Three of these per brake, 4,500 a year, set the distance between a fixed friction plate and the magnet body behind it.

From the plate's rear face: the body's face lies at 22.3, adjustable by a few tenths at assembly, with an M10 x 1 thread 17 deep. An M6 bolt runs through plate, spacer and body, and squeezes the spacer with about 9 kN.

The spacer also guides a 12 thick armature, which slides between 10 and 22.3 in an open notch 10.6 wide and pushes sideways with 390 N when the brake holds. The plate then pushes the spacer's head sideways with another 390 N. The spacers stand on radius 66. Inside them turns a disc of 117 diameter; outside, a dust ring leaves 147.8, but only 145.6 at its lip, which lies within 3 of the plate's rear face. Adjustment is made with a spanner from the rim, before that ring goes on. The brake is dry inside.

It is a spacer, a guide and an adjuster in one, so I make it a hollow screw. The M6 bolt passes through a 6.4 bore, and the M10 x 1 thread sets the gap at 1 mm a turn.

At the thread's root, the wall is only 1.2, about 28 mm². The bolt's 9 kN puts some 320 MPa on it. The side loads of plate and armature, 22.3 and some 6 in front of the body, bend it with up to 11 N m, which adds about 235 MPa. That calls for heat-treated 42CrMo4, turned from hexagon bar.

The head is 11.1 across flats and 5 high. Its corners reach 6.4 from the axis, which clears the disc by 1.1 and the dust ring's lip by 0.4. A 13 hexagon would touch the disc.

The shank is 10 in diameter, with 0.3 play on each side of the notch. The thread starts 21 from the head's face, so the armature runs almost wholly on plain steel. At 36 long, the screw enters the body by 13.7.

The model, in CadQuery:

```python
"""Hollow screw."""

import math

import cadquery as cq

HOLLOW_D = 10
HOLLOW_BORE = 6.4
HOLLOW_AF = 11.112
HOLLOW_HEAD = 5
HOLLOW_L = 36
HOLLOW_TIP = 0.8

screw = (
    cq.Workplane("XY")
    .polygon(6, HOLLOW_AF / math.cos(math.pi / 6))
    .extrude(HOLLOW_HEAD)
    .faces(">Z")
    .workplane()
    .circle(HOLLOW_D / 2)
    .extrude(HOLLOW_L - HOLLOW_HEAD)
    .faces(">Z")
    .chamfer(HOLLOW_TIP)
    .faces(">Z")
    .workplane()
    .hole(HOLLOW_BORE)
)

result = screw
```
